The dry body of an underwater flash lamp, for 61 MPa outside: that is the job, and two are needed a year. Measure down from its mounting face. There it takes four M6 screws on a 43 mm circle and a central 7/16-20 UNF connector.

At 136 to 152 mm a reflector's 57 mm neck clamps round it over 0.5 mm of tape. The neck is slid on from the mounting end.

At 184 mm a glass dome seats. Its wall, 30 mm inside and 46 outside, bears on the body through a 0.5 mm washer, inside a 47.2 x 3.53 O-ring that seals against the glass's 66 mm flange. A retainer of 85 mm diameter holds it with four M4 screws on a 76 mm circle. The flash tube's holder drops in behind the glass: 29 mm across for 5 mm, then 25 mm for 10 more. Its trigger coil and leads hang behind it.

A round body under outside pressure is best turned from solid. With a 56 mm outside and a 25 mm bore, the hoop stress is 2 x 61 x 28² / (28² - 12.5²) = 152 MPa. 6061-T6 yields near 276, so nothing stronger is needed.

The outside stays at 56 mm from the mounting end, so the reflector's neck slides on. Only the last 12 mm widens to an 85 mm flange for the retainer.

The mounting end is left solid for 30 mm. That closes the body, gives the connector a full thread, and lets the M6 holes stop at 14 mm without nearing the bore.

At the glass end the counterbore is 29 mm, just inside the dome's 30 mm bore, so the whole glass wall is supported. The O-ring groove's inner wall is 47.2 mm, because the sea pushes the ring inward and it must not stretch or slip.

The model, in build123d:

```python
"""Flash body, drawn upside down: z = 0 is the mounting face, and z runs toward the glass."""

import math
from collections import namedtuple
from build123d import *

HEAD_D, HEAD_L, HEAD_FLANGE_D, HEAD_FLANGE_T = 56, 184, 85, 12
HEAD_BORE, HEAD_FLOOR, HEAD_BOLT_R = 25, 30, 21.5
SOCKET_D = 29
SOCKET_T = 5
Dome = namedtuple("Dome", "outside inside flange length ring bolt_r seal cushion")  # the O-ring lies outside the wall, which bears on its whole width
FLASH_DOME = Dome(46, 30, 66, 56, HEAD_FLANGE_D, 38, 47.2, (46, 57))  # O-ring size 225
FACE_GROOVE = (4.8, 2.2)
PORT_D = 11.11
PORT_PITCH = 1.27
Z = Vector(0, 0, 1)
COARSE = {3: 0.5, 4: 0.7, 5: 0.8, 6: 1, 8: 1.25}
Bore = namedtuple("Bore", "at along d depth pitch through", defaults=(0, True))


def tapped(at, along, d, depth, pitch=None, through=False):
    return Bore(Vector(at), along, d, depth, pitch or COARSE[d], through)


def tap_drill(hole):
    """Diameter and depth of the drill for a tapped hole."""
    return round((hole.d - hole.pitch) * 10 + 0.1) / 10, hole.depth + 3 * hole.pitch


def drill(holes):
    """Cuts the holes from the piece being built; threads are plain, at their major diameter."""
    cutters = []
    for hole in holes:
        mouth = Plane(hole.at, z_dir=hole.along)
        cutters.append(Solid.make_cylinder(hole.d / 2, hole.depth, mouth))
        if hole.pitch and not hole.through:
            core, depth = tap_drill(hole)
            cutters.append(Solid.make_cylinder(core / 2, depth, mouth))
    add(cutters, mode=Mode.SUBTRACT)


def on_circle(r, angles, z=0):
    return [Vector(r * math.cos(math.radians(a)), r * math.sin(math.radians(a)), z) for a in angles]


SQUARE = (45, 135, 225, 315)


def half_section(*points):
    """The half section (radius, z) of a turned piece."""
    with BuildSketch(Plane.XZ) as section:
        Polygon(*points, align=None)
    return section.sketch


def groove(d0, d1, z, width):
    """Cuts a ring between two diameters, from z upward."""
    revolve(half_section((d0 / 2, z), (d1 / 2, z), (d1 / 2, z + width), (d0 / 2, z + width)), Axis.Z, mode=Mode.SUBTRACT)


def face_groove(dome, z):
    groove(dome.seal, dome.seal + 2 * FACE_GROOVE[0], z - FACE_GROOVE[1], FACE_GROOVE[1])


HEAD_OUTLINE = [(HEAD_D / 2 - 1, 0), (HEAD_D / 2, 1), (HEAD_D / 2, HEAD_L - HEAD_FLANGE_T), (HEAD_FLANGE_D / 2, HEAD_L - HEAD_FLANGE_T), (HEAD_FLANGE_D / 2, HEAD_L)]
HEAD_INSIDE = [(SOCKET_D / 2, HEAD_L), (SOCKET_D / 2, HEAD_L - SOCKET_T), (HEAD_BORE / 2, HEAD_L - SOCKET_T), (HEAD_BORE / 2, HEAD_FLOOR)]
HEAD_TOP_HOLES = [tapped(at, Z, 6, 14) for at in on_circle(HEAD_BOLT_R, SQUARE)] + [tapped((0, 0, 0), Z, PORT_D, HEAD_FLOOR, PORT_PITCH, True)]
HEAD_FACE_HOLES = [tapped(at, -Z, 4, HEAD_FLANGE_T, through=True) for at in on_circle(FLASH_DOME.bolt_r, (0, 90, 180, 270), HEAD_L)]

with BuildPart() as body:
    revolve(half_section((0, 0), *HEAD_OUTLINE, *HEAD_INSIDE, (0, HEAD_FLOOR)), Axis.Z)
    face_groove(FLASH_DOME, HEAD_L)
    drill(HEAD_TOP_HOLES + HEAD_FACE_HOLES)

result = body.part
```
